The apron of a folding machine hangs on a hinge at each end. This plate is the hinge's outer leg, and a hydraulic cylinder pushes on it. Sizes are from the hinge axis, apron down.
- Hinge pin 30 mm, which must turn with the leg.
- Inner face: joins a middle leg that lies 25 to 58 mm in front, 75 to 370 mm below, with a foot from 343 mm down reaching 11 mm behind. Higher up it runs 0.5 mm from a fixed ring, 96 mm across.
- Cylinder pin: 33 mm behind, 200 mm below, in a bought bush 25 × 32 × 40 mm, within a fork 41 mm wide. Push 28 kN.
- Swing 135 degrees, past a fixed 14 mm rod 35 mm behind and 61 mm below.
- On the right, a dial hub on the outer face: two M6 screws, 28 mm behind and 18 above, 28 in front and 18 below.
- 300 a year, one design for both sides.

Two pins and a welded joint set this shape. It is flame cut from 40 mm S355 plate, which welds well. Seats and holes are machined once the hinge is welded, so that they line up with the other legs.

The thickness fills the cylinder's fork with 0.5 mm to spare on each side and gives the bush its full length: 28,000 / (25 × 40) = 28 MPa. The lug has a 28 mm radius, which leaves 12 mm round the bush. At its root, 58 mm from the pin, the push bends it with at most 28,000 × 58 × 6 / (40 × 56²) = 78 MPa.

The knuckle has the ring's 48 mm radius. Between knuckle and lug the plate is cut back to the line of the middle leg, so the fixed rod passes with about 15 mm to spare.

An M8 hole from the front takes a set screw that locks the hinge pin. Two M6 holes, 15 mm deep, take the dial's hub. The left hinge goes without them: there the same face points inward, and once the hinge is welded the next leg, 50 mm away, keeps a drill out. The cut plate is still one design for both sides, but the model has the holes in every plate, so the drawing must mark them for the right only. The outline's edges are rounded to 3 mm.

The model, in CadQuery:

```python
"""Outer hinge leg."""

from math import cos, radians, sin
import cadquery as cq


def sind(a):
    return sin(radians(a))


def cosd(a):
    return cos(radians(a))


DRESS_R = 3  # on the outline's edges
APRON_T = 25
KNUCKLE_R = 48
HINGE_PIN_D = 30
OUTER_LEG_T = 40
LEG_FRONT = -58
LEG_FOOT_H = -343
LEG_LOW_H = -370
LEG_HEEL = 11
LEG_BROW, LEG_THROAT = 152, 298  # where a leg leaves its knuckle, in degrees up from the rear
PIN_SEAT = 32
LUG_R = 28
LUG_Y, LUG_H = 33, -200
DIAL_SCREWS = [(-28, -18), (28, 18)]
PITCH = {4: 0.7, 5: 0.8, 6: 1, 8: 1.25, 10: 1.5, 12: 1.75, 16: 2, 20: 2.5, 24: 3, 27: 3}


def tap_drill(d, pitch):
    return round(d - pitch, 1) if d < 14 else round(4 * (d - pitch)) / 4


def tap(x, d, depth):
    """Blind tapped hole along -x, drilled three pitches deeper than the thread."""
    drill_d = tap_drill(d, PITCH[d])
    end = x - depth - 3 * PITCH[d]
    return (
        cq.Workplane("XY")
        .polyline([
            (x, 0),
            (x, d / 2),
            (x - depth, d / 2),
            (x - depth, drill_d / 2),
            (end, drill_d / 2),
            (end - 0.3 * drill_d, 0),
        ])
        .close()
        .revolve(360, (0, 0, 0), (1, 0, 0))
    )


def knuckle_point(angle):
    return (KNUCKLE_R * cosd(angle), KNUCKLE_R * sind(angle))


def knuckle_tangent(angle, y):
    """The corner at y that the knuckle's tangent runs to."""
    return (y, (KNUCKLE_R - y * cosd(angle)) / sind(angle))


t = OUTER_LEG_T / 2
brow = knuckle_tangent(LEG_BROW, LEG_FRONT)
throat = knuckle_tangent(LEG_THROAT, -APRON_T)

# Below the knuckle the plate follows the middle leg, foot included; the lug stands out behind.
piece = (
    cq.Workplane("YZ", origin=(-t, 0, 0))
    .moveTo(*brow)
    .lineTo(*knuckle_point(LEG_BROW))
    .threePointArc(knuckle_point((LEG_BROW + LEG_THROAT - 360) / 2), knuckle_point(LEG_THROAT))
    .lineTo(*throat)
    .lineTo(-APRON_T, LUG_H + LUG_R)
    .lineTo(LUG_Y, LUG_H + LUG_R)
    .threePointArc((LUG_Y + LUG_R, LUG_H), (LUG_Y, LUG_H - LUG_R))
    .lineTo(-APRON_T, LUG_H - LUG_R)
    .lineTo(-APRON_T, LEG_FOOT_H)
    .lineTo(LEG_HEEL, LEG_FOOT_H)
    .lineTo(LEG_HEEL, LEG_LOW_H)
    .lineTo(LEG_FRONT, LEG_LOW_H)
    .close()
    .extrude(OUTER_LEG_T)
)

corners = [
    (*brow, 10),
    (*throat, 10),
    (-APRON_T, LUG_H + LUG_R, 6),
    (-APRON_T, LUG_H - LUG_R, 6),
    (-APRON_T, LEG_FOOT_H, 4),
    (LEG_HEEL, LEG_FOOT_H, 4),
    (LEG_HEEL, LEG_LOW_H, 4),
    (LEG_FRONT, LEG_LOW_H, 8),
]
for y, z, radius in corners:
    piece = piece.edges(cq.selectors.NearestToPointSelector((0, y, z))).fillet(radius)

# Rounds the outline of both faces
piece = piece.faces("<X or >X").edges().fillet(DRESS_R)

side = cq.Workplane("YZ", origin=(-t, 0, 0))
piece = (
    piece
    .cut(side.circle(HINGE_PIN_D / 2).extrude(OUTER_LEG_T))
    .cut(side.center(LUG_Y, LUG_H).circle(PIN_SEAT / 2).extrude(OUTER_LEG_T))
    .cut(cq.Workplane("XZ").circle(8 / 2).extrude(-LEG_FRONT))
)
for y, z in DIAL_SCREWS:
    piece = piece.cut(tap(t, 6, 15).translate((0, y, z)))

result = piece
```
